- Closes the top of an electronics box on a washing drone, and comes off for service.
- Box: 110 by 150 mm outside, with 10 mm corner radii and 2.4 mm walls. Four posts with M4 threads stand at ±47 by ±67 mm from its centre, level with the rim.
- Seal: a foam gasket, 2 mm thick, follows the rim and covers the posts. It is 8 mm wide along the sides, and its opening is 94 by 134 mm with 22 mm corner radii. It has 8.2 mm holes round the screws and should be squeezed to 1.4 mm.
- Between the posts, the top 40 mm of the box is empty.
- Rain, sun and stray jet water from above; IP55; -20 to 45 °C.
- Nothing is mounted on it.
- 60 are needed a year.

The outline and the screws are given, so the questions are stiffness and an even seal. At 60 a year a mould wouldn't pay, and I print the lid in ASA, which stands sunlight.

The plate is 4 mm thick, which alone is too little to stay flat between screws that are up to 134 mm apart while the foam pushes back, so a rib stiffens it from below. The plate matches the box's outline, and a 1.5 mm chamfer round the top edge takes off the sharp corner.

Closed-cell foam at 30% squeeze presses with some 0.03 MPa. Between the posts only the box's 2.4 mm wall backs it, which makes 0.072 N/mm along the rim. Under that, half the lid's width (55 by 4 mm, 293 mm⁴, ASA at 2000 MPa) would bow by 5 × 0.072 × 134⁴ / (384 × 2000 × 293) = 0.52 mm; as the foam eased, it would settle at about 0.3 mm. That would leave only 0.3 mm of squeeze, half of what is needed, in the middle of the long sides, and jet water could get in. So a closed rib runs under the plate, 3 mm wide and 15 mm deep, 90 by 130 mm outside with 20 mm corner radii. With 25 mm of plate the rib has about 3780 mm⁴, and the bow falls to 0.04 mm. The rib stays 2 mm inside the gasket's opening all round, and hangs in the empty top of the box.

Foam gives no feel of when to stop tightening. So each screw passes through a collar on the underside, 8 mm across and 1.4 mm high, that fits the gasket's hole and lands on the post. At the screws the squeeze is then 0.6 mm, or 30%, however hard they are turned.

The holes are 4.8 mm, with room for printing tolerance round an M4 screw. The lid prints on its flat top, with the rib and the collars upward, and needs no support.

The part in build123d (millimetres):

```python
"""Control box lid."""

from functools import cache
from build123d import *

CUT = Mode.SUBTRACT
SIDES = (-1, 1)
X, Y, Z = Vector(1, 0, 0), Vector(0, 1, 0), Vector(0, 0, 1)
CLEAR = {3: 3.4, 4: 4.5, 5: 5.5, 6: 6.6}  # ISO 273 clearance holes
BOX = (110, 150, 108)
BOX_POSTS = (47, 67)
GASKET_GAP = 1.4


def spot(point, axis=Z, across=None):
    """A place at a point, with its Z along an axis."""
    return Plane(Vector(point), x_dir=across, z_dir=axis).location


def four(x, y):
    return [(a * x, b * y) for a in SIDES for b in SIDES]


def rod(d, start, axis, length, mode=Mode.ADD):
    with Locations(spot(start, axis)):
        Cylinder(d / 2, length, align=(Align.CENTER, Align.CENTER, Align.MIN), mode=mode)


def hole(d, start, axis, depth, lead_in=0):
    rod(d, start, axis, depth, CUT)
    if lead_in:
        with Locations(spot(start, axis)):
            Cone(d / 2 + lead_in, d / 2, lead_in, align=(Align.CENTER, Align.CENTER, Align.MIN), mode=CUT)


def outline(plane, corners):
    """A polygon; a corner with a third number is rounded to that radius."""
    with BuildSketch(plane, mode=Mode.PRIVATE) as sketch:
        turn = sum(a[0] * b[1] - b[0] * a[1] for a, b in zip(corners, [*corners[1:], corners[0]]))
        Polygon(*[corner[:2] for corner in corners[::1 if turn > 0 else -1]], align=None)
        for u, v, radius in (corner for corner in corners if len(corner) == 3):
            fillet(sketch.vertices().sort_by_distance((u, v, 0))[0], radius)
    return sketch.sketch


def square_to(axis, station):
    """A sketch plane across an axis; its coordinates are y z, x z or x y."""
    return {"x": Plane.YZ.offset(station), "y": Plane.XZ.offset(-station), "z": Plane.XY.offset(station)}[axis]


def prism(axis, span, corners, mode=Mode.ADD):
    extrude(outline(square_to(axis, min(span)), corners), abs(span[1] - span[0]), dir={"x": X, "y": Y, "z": Z}[axis], mode=mode)


def oblong(u, v, radius):
    return [(u[0], v[0], radius), (u[1], v[0], radius), (u[1], v[1], radius), (u[0], v[1], radius)]


def both(half):
    return -half, half


@cache
def make_control_box_lid():
    with BuildPart() as lid:
        prism("z", (0, 4), oblong(both(BOX[0] / 2), both(BOX[1] / 2), 10))
        chamfer(lid.edges().group_by(Axis.Z)[-1], 1.5)
        # a closed rib inside the gasket keeps the plate flat between the screws
        prism("z", (-15, 0), oblong(both(45), both(65), 20))
        prism("z", (-15, 0), oblong(both(42), both(62), 17), CUT)
        for x, y in four(*BOX_POSTS):  # collars that set the gasket's squeeze
            rod(8, (x, y, 0), -Z, GASKET_GAP)
            hole(CLEAR[4] + 0.3, (x, y, 4), -Z, 6)
    return lid.part


result = make_control_box_lid()
```
